One bracket on each side of a ceiling robot carries a gearmotor and the inner ends of two wheel axles.
- Axes: x = 0 is the face toward the wheels and x runs away from them; y = 0 is midway between the wheels; z = 0 is the base plate's lower face, with concrete at z = 30.5.
- Axles: fixed 3.96 mm stubs at y = ±29, z = 2.5, entering 4.8 mm.
- The motor's pinion meshes with both wheel gears at 32 mm centres, on the concrete side.
- Gearmotor: 19 mm across, 8 mm pilot 2 mm long, two M2 threads at 7.5 mm either side of its axis, on the face away from the wheels. It gives 0.27 N m, and 0.5 N m in short peaks.
- The pinion's hub ends 0.5 mm from x = 0.
- The plate's window ends at x = 5.2. M3 screws come from above at x = 9.7, y = ±26.
- Wheel loads: about 31 N per axle.
- 40 a year, used in dusty air.

Gear centres decide this part. With the axles 58 mm apart and 32 mm from the pinion, the motor's axis lies √(32² - 29²) = 13.5 mm above theirs. I mill the bracket from 6061 bar and cut both axle holes and the motor's pilot in one set-up, so that the mesh needs no adjustment.

It is an angle 86 mm long. A 5 mm web stands in the plate's window, and a foot 14 wide and 5 thick lies under the plate with two M3 threads. In the middle, a rounded lug 23 mm wide rises to the motor and stops 6 mm short of the concrete.

The pinion's hub runs only 0.5 mm from the face, so the M2 heads are sunk 2.2 mm. That leaves 2.8 mm of metal under them. At the peak of 0.5 N m each screw sees 0.5 / 0.015 = 33 N sideways, which friction under the heads can hold.

The part in OpenSCAD (millimetres):

```openscad
// Inner carrier. x runs inward from the face that looks at the wheels. Its lug carries the gearmotor.
//
// Here z = 0 is the middle of the 3 mm base plate, 1.5 above the brief's datum.

$fn = 96;

PLATE_T = 3;
FACE = PLATE_T / 2;
M2_HOLE = 2.4;
AXLE_Z = 1;
WHEELBASE = 58;
MODULE = 1;
PINION_TEETH = 16;
GEAR_TEETH = 48;
MESH = MODULE * (PINION_TEETH + GEAR_TEETH) / 2;
MESH_ANGLE = acos(WHEELBASE / 2 / MESH);
PINION_Z = AXLE_Z + MESH * sin(MESH_ANGLE);
WEB = 5;
CARRIER_W = 14;
INNER_H = 5;
INNER_L = 86;
INNER_TOP = 9;
CARRIER_SCREW_X = 9.7;
CARRIER_SCREW_D = 3;
INNER_SCREWS = [-26, 26];
MOTOR_LUG_W = 23;
MOTOR_PILOT_D = 8;
MOTOR_SCREW_R = 7.5;
MOTOR_SINK_D = 4.3;
MOTOR_SINK = 2.2;
GEARMOTOR_D = 19;
STUB_D = 4;
LUG_TOP = PINION_Z + GEARMOTOR_D / 2 - 1;
LUG_ROUND = 7;
LUG_FILLET = 4;
SIDES = [1, -1];
eps = 0.01;


module lug() {
    hull() {
        translate([-MOTOR_LUG_W / 2, 0])
            square([MOTOR_LUG_W, LUG_TOP - LUG_ROUND]);
        for (k = SIDES)
            translate([k * (MOTOR_LUG_W / 2 - LUG_ROUND), LUG_TOP - LUG_ROUND])
                circle(LUG_ROUND);
    }
}

module web() {
    // fills only the inner corners, where the lug meets the web
    offset(r = -LUG_FILLET) offset(delta = LUG_FILLET) {
        translate([-INNER_L / 2, -FACE - INNER_H])
            square([INNER_L, FACE + INNER_H + INNER_TOP]);
        lug();
    }
}

// hole along x, open at the face that looks at the wheels
module bore(d, y, z, depth) {
    translate([-eps, y, z])
        rotate([0, 90, 0])
            cylinder(d = d, h = depth + eps);
}


difference() {
    union() {
        rotate([90, 0, 90])
            linear_extrude(WEB)
                web();
        translate([0, -INNER_L / 2, -FACE - INNER_H])
            cube([CARRIER_W, INNER_L, INNER_H]);
    }
    for (k = SIDES) {
        bore(STUB_D, k * WHEELBASE / 2, AXLE_Z, WEB + eps);
        bore(M2_HOLE, k * MOTOR_SCREW_R, PINION_Z, WEB + eps);
        bore(MOTOR_SINK_D, k * MOTOR_SCREW_R, PINION_Z, MOTOR_SINK);
    }
    bore(MOTOR_PILOT_D, 0, PINION_Z, WEB + eps);
    for (y = INNER_SCREWS)
        translate([CARRIER_SCREW_X, y, -FACE - INNER_H - eps])
            cylinder(d = CARRIER_SCREW_D, h = INNER_H + 2 * eps);
}
```
